Crushed stone, in lumps up to 250 mm, drops from a 1.3 m wide chute into a feed box on the screen's top deck. This plate closes one side of the box and bolts it to the wall; 80 a year.

Deck datum: x downhill from the feed edge, z up from the tension bolts, in mm. The tray, 7.94 thick, runs from z -110 up to (206,-8), level to (-130,-8), then to (-210,72) and (-210,122). A cross beam fills x 209.5 to 269.5, z -190 to -70. The walls stand 1500 apart, end at x 0 at deck height and have their top at z 130. M16 holes: (85,65), (165,-45), (165,-140), (300,-95), (320,-160). Nut flanges are 34.5 across. A wall ledge starts at x 213, underside z -58.

With stone, the feed end weighs 310 kg, at 5.2 g: 7.9 kN a side, at 16 Hz.

The feed box hangs out behind the walls, so its sides have to carry it as well as hold the stone in. A single S235 plate does both. It is laser-cut, then faced to 17 mm and drilled after the frame is welded. Two of them leave 1466 mm inside, 83 mm more than the chute on each side.

The plate reaches back to x -225, 11 mm past the tray's upright back. Its top is at z 260 from there to x 209.5. That is 264 mm above the tray's floor, and 251 mm above the 12.7 mm wear liner that lies on it, so the plate stands higher than a whole 250 mm lump. A top at z 125, just over the tray's edge and 5 mm below the top of the wall, is only 129 mm above the floor, about half of a lump: one that bounces, or lands on other stones, can roll over such a side and fall on someone. The lower edge slopes up beneath the tray, which saves weight on the overhang and still leaves a ledge for the weld. Both top corners stand clear of the wall and have a 25 mm radius.

At x 209.5 the plate drops to z -59 and passes under the wall's ledge. One bolt sits above the tray and four below it, so the plate is held on both sides of the floor that takes the blows. The 8 kg of plate above z 125 add 0.4 kN to the 7.9. Shared evenly, the load is 8.3 / 5 = 1.7 kN a bolt; the overhang puts more on the outer ones, still little for an M16.

The model, in build123d:

```python
"""Feed box cheek."""

from build123d import *

END_T = 17  # end plates of all cross members, faced and drilled once their frame is welded
LEDGE_Z = -52
LEDGE_T = 6
MESH_FROM = 210
MESH_PLAY = 0.5
FEED_STOP = MESH_FROM - MESH_PLAY
UNDER_LEDGE = LEDGE_Z - LEDGE_T - 1  # where the end plates pass
CHEEK_R = 25
FEED_BEAM_BOLTS = ((300, -95), (320, -160))
FEED_END = ((FEED_STOP, UNDER_LEDGE), (350, UNDER_LEDGE), (350, -205))
FEED_CHEEK = ((-225, 75), (-225, 260), (FEED_STOP, 260), *FEED_END, (40, -205))  # its top stands higher than a 250 mm lump in the feed box
FEED_CHEEK_BOLTS = ((85, 65), (165, -45), (165, -140), *FEED_BEAM_BOLTS)
CLEAR = {6: 6.6, 8: 9, 10: 11, 12: 13.5, 16: 17.5, 20: 22}
outline = FEED_CHEEK
bolts = FEED_CHEEK_BOLTS
rounded = FEED_CHEEK[1:3]  # both top corners

with BuildPart() as part:
    with BuildSketch(Plane.XZ) as plate:
        Polygon(*outline[::-1], align=None)
        if rounded:
            fillet([plate.vertices().sort_by_distance(Vector(corner))[0] for corner in rounded], CHEEK_R)
        with Locations(*bolts):
            Circle(CLEAR[16] / 2, mode=Mode.SUBTRACT)
    extrude(amount=END_T / 2, both=True)

result = part.part
```
